A wearer bends the wrist to close this prosthetic hand, and the remaining palm then pushes on a flat plastic cover with up to 60 N. Please design the cushion between the two.

Take as datum the point level with the wrist's axis and 24 mm in front of it, where the cover's inner face would pass if carried on, and measure from there along the cover, which leans 12° toward the back of the hand. The cover is 34 mm wide and begins at 16 mm, with its corners there rounded to 5 mm. It lies in a window 38.4 mm wide that ends at 61 mm; beyond that the cover runs under the palm shell, and the cushion must not follow it. On both sides of the window are bars for a strap, which must stay free.

The cushion touches skin and sweat for hours and should be easy for a clinic to renew. We need 40 a year, plus spares.

Self-adhesive foam, 3 mm thick and cut from flat sheet, is enough here: the cover is flat, and the clinic can peel off a worn pad and stick on a new one. It must be a closed-cell grade made for skin contact, because open-cell foam would soak up the sweat and hold it against the palm.

The pad is as wide as the cover, 34 mm, which leaves 2.2 mm to the strap bar at each side. It runs from 15 to 60.5 mm. At the wrist end it reaches 1 mm past the cover, so that the hard edge lies behind foam. At the far end it stops 0.5 mm short of the window's edge. All corners are rounded to 5 mm, like the cover's.

That gives about 1,526 mm², so 60 N spreads to 60 / 1526 = 0.039 MPa on the skin if the palm bears evenly.

The part in build123d (millimetres):

```python
"""Palm pad."""

from build123d import *

PAD_T = 3
FRONT_RIM = 16
COVER_W = 34
COVER_SEAT = 61
COVER_END = 81


def outline(corners, radius=0):
    """A polygon; a corner's third number is its radius."""
    with BuildSketch() as sketch:
        Polygon(*[c[:2] for c in corners], align=None)
        for c in corners:
            if r := c[2] if len(c) > 2 else radius:
                fillet(sketch.vertices().sort_by_distance((*c[:2], 0))[0], r)
    return sketch.sketch


def both_sides(half):
    return [*half, *[(-c[0], *c[1:]) for c in reversed(half)]]


def cover_outline(start=FRONT_RIM, end=COVER_END):
    return outline(both_sides([(COVER_W / 2, start), (COVER_W / 2, end)]), 5)


with BuildPart() as pad:
    with BuildSketch():
        add(cover_outline(FRONT_RIM - 1, COVER_SEAT - 0.5))
    extrude(amount=PAD_T)

result = pad.part
```
